A servo's last intermediate gear takes torque from a small acetal pinion and drives the acetal output wheel. Datum: its underside on the axis, z up; all sizes in mm.
- Turns freely on a fixed, ground 1.2 pin.
- Input, 27:8: pinion of 8 teeth, module 0.4, 25°, tip 4.21, centres 7.1, z -0.4 to 3.1.
- Output, 9:23: wheel of 23 teeth, module 0.5, 20°, tip 12.62, centres 8.3 on the opposite side, z 3.1 to 7.6. It is lowered into mesh from above.
- A fixed post, 4.5 across, stands below that wheel on its axis.
- Rests on a thrust ring 2.0 across at z -0.05; the cover's face is at z 7.6.
- Another wheel turns below z -0.4.
- The cover's side walls stand 6.05 from the axis; from z 3.3 up, a rib of the cover on the input side stands 3.07 from it.
- 109 N mm for moments; up to about 330 rpm, greased, in damp air.
- Quantity: 100,000 a year.

Both mating gears are acetal, so this one is unfilled nylon: unlike plastics rub better, and no glass wears the teeth. It is moulded with wheel and pinion in one.

The wheel has 27 teeth, 11.56 mm across the tips and 2.7 mm thick. It passes the post with about 0.3 mm to spare. The pinion has nine teeth, and the gear is 7.5 mm high, which gives 4.4 mm of engagement with the output wheel. At 109 N mm I estimate about 43 MPa at the pinion's roots, to be tested; all roots are fully rounded.

A groove 0.9 mm deep under the wheel, between 5.4 and 8 mm diameter, cores it to a 1.8 mm web. The bore is 1.23 mm, 0.03 mm over the pin. The pinion's upper tooth ends are chamfered, so the output wheel slides into mesh. Three gate dimples lie outside the thrust ring.

The model, in FreeCAD:

```python
"""Third gear."""

import FreeCAD as App
import Part
from FreeCAD import Vector
from math import acos, cos, hypot, pi, radians, sin, tan

DRAFT = 0.5
SLOPE = tan(radians(DRAFT))
PLAY = 0.05
BLEND = 0.3  # radius of inside corners
LEAD_IN, FINE_LEAD_IN = 0.3, 0.15  # chamfer at a bore's mouth: the default, and the finer one that this gear has
PIN_PLAY = 0.03
OUTPUT_X = 9
MIDDLE_X, MOTOR_X = 0.7, -6.4
MESH_3 = dict(module=0.4, pressure_angle=25, backlash=0.1, centres=MIDDLE_X - MOTOR_X,
              pinion=dict(count=8, shift=0.4, tip_d=4.21), wheel=dict(count=27, shift=-0.14, tip_d=11.56))
MESH_4 = dict(module=0.5, pressure_angle=20, backlash=0.1, centres=OUTPUT_X - MIDDLE_X,
              pinion=dict(count=9, shift=0.4, tip_d=5.86), wheel=dict(count=23, shift=0.28, tip_d=12.62))
THIRD_FACE = 2.7
THIRD_H = 7.5
THIRD_HUB_D, THIRD_RIM_D, THIRD_WEB = 5.4, 8, 1.8
TOOTH_CHAMFER = 0.25  # on the ends that slide into mesh
GATE_DIMPLE_D, GATE_DIMPLE_DEPTH = 1.2, 0.15  # a ring of three under each wheel sinks the gates' stubs, clear of the thrust faces
THIRD_GATES_R = 1.9
MIDDLE_PIN_D = 1.2


def turned(*corners):
    """A solid of revolution about Z from corners (r, z)."""
    points = [Vector(r, 0, z) for r, z in corners]
    profile = Part.Face(Part.makePolygon(points + points[:1]))
    return profile.revolve(Vector(0, 0, 0), Vector(0, 0, 1), 360)


def peg(d, tip, root):
    """A drafted round boss or core pin, d across at its tip."""
    return turned((0, tip), (d / 2, tip), (d / 2 + abs(root - tip) * SLOPE, root), (0, root))


def bore(d, mouth, end, lead_in=LEAD_IN):
    """A straight hole from its chamfered mouth to its end."""
    way = 1 if end > mouth else -1
    return turned((0, mouth), (d / 2 + lead_in, mouth), (d / 2, mouth + way * lead_in), (d / 2, end), (0, end))


def root_d(mesh, mate):
    """Root diameter of the gear that runs with mate, whose tips it clears by a quarter of the module."""
    return 2 * mesh["centres"] - mate["tip_d"] - mesh["module"] / 2


def involute(mesh, teeth, mate, first):
    """Outline of an involute spur gear with fully rounded roots; its first tooth points along the angle first."""
    count, module = teeth["count"], mesh["module"]
    angle, pitch_r = radians(mesh["pressure_angle"]), module * count / 2
    base_r = pitch_r * cos(angle)
    tip_r, root_r = teeth["tip_d"] / 2, root_d(mesh, mate) / 2
    thickness = module * (pi / 2 + 2 * teeth["shift"] * tan(angle) - mesh["backlash"] / 2)

    def roll(r):
        return acos(min(base_r / r, 1))

    def half_tooth(r):
        return thickness / (2 * pitch_r) + tan(angle) - angle - tan(roll(r)) + roll(r)

    def point(r, tooth, side):
        turn = radians(first) + 2 * pi * tooth / count + side * half_tooth(r)
        return Vector(r * cos(turn), r * sin(turn), 0)

    def flank(points):
        curve = Part.BSplineCurve()
        curve.interpolate(points)
        return curve.toShape()

    # each gap ends in one arc that is tangent to both flanks
    foot_r = root_r
    for _ in range(6):
        half_gap = pi / count - half_tooth(foot_r)
        across = foot_r * sin(half_gap)
        foot_r = hypot(root_r + across * tan(pi / 4 - (half_gap + roll(foot_r)) / 2), across)
    start_r = max(base_r, foot_r)
    radii = [start_r + (tip_r - start_r) * (k / 4) ** 1.5 for k in range(5)]

    edges = []
    for k in range(count):
        if foot_r < start_r:
            edges.append(Part.LineSegment(point(foot_r, k, -1), point(start_r, k, -1)).toShape())
        edges.append(flank([point(r, k, -1) for r in radii]))
        edges.append(Part.Arc(point(tip_r, k, -1), point(tip_r, k, 0), point(tip_r, k, 1)).toShape())
        edges.append(flank([point(r, k, 1) for r in reversed(radii)]))
        if foot_r < start_r:
            edges.append(Part.LineSegment(point(start_r, k, 1), point(foot_r, k, 1)).toShape())
        edges.append(Part.Arc(point(foot_r, k, 1), point(root_r, k + 0.5, 0), point(foot_r, k + 1, -1)).toShape())
    return Part.Face(Part.Wire(edges))


def wheel(mesh, toward_pinion=180):
    return involute(mesh, mesh["wheel"], mesh["pinion"], first=toward_pinion)


def pinion(mesh):
    return involute(mesh, mesh["pinion"], mesh["wheel"], first=180 / mesh["pinion"]["count"])


def tooth_chamfer(teeth, end):
    """The ring that is cut from the upper ends of a gear's teeth."""
    r = teeth["tip_d"] / 2
    return turned((r - 2 * TOOTH_CHAMFER, end), (r + 2 * TOOTH_CHAMFER, end - 2 * TOOTH_CHAMFER), (r + 2 * TOOTH_CHAMFER, end))


def gate_dimples(ring_r):
    """The three dimples in a wheel's underside."""
    dimple = peg(GATE_DIMPLE_D, GATE_DIMPLE_DEPTH, 0).translated(Vector(ring_r, 0, 0))
    return [dimple.rotated(Vector(0, 0, 0), Vector(0, 0, 1), turn) for turn in (0, 120, 240)]


def third_gear_groove():
    # It cores the wheel between hub and rim
    hub, rim, depth = THIRD_HUB_D / 2, THIRD_RIM_D / 2, THIRD_FACE - THIRD_WEB
    groove = turned((hub, 0), (rim, 0), (rim - PLAY, depth), (hub + PLAY, depth))
    floor_edges = [e for e in groove.Edges
                   if isinstance(e.Curve, Part.Circle) and abs(e.CenterOfMass.z - depth) < 0.001]
    return groove.makeFillet(BLEND, floor_edges)


# Wheel with a cored web, and the coarse pinion that drives the output
gear = pinion(MESH_4).extrude(Vector(0, 0, THIRD_H))
gear = gear.cut(tooth_chamfer(MESH_4["pinion"], THIRD_H))
gear = gear.fuse(wheel(MESH_3).extrude(Vector(0, 0, THIRD_FACE))).removeSplitter()
gear = gear.cut(third_gear_groove())
for dimple in gate_dimples(THIRD_GATES_R):
    gear = gear.cut(dimple)
gear = gear.cut(bore(MIDDLE_PIN_D + PIN_PLAY, 0, THIRD_H, FINE_LEAD_IN))

result = gear
Part.show(result)
```
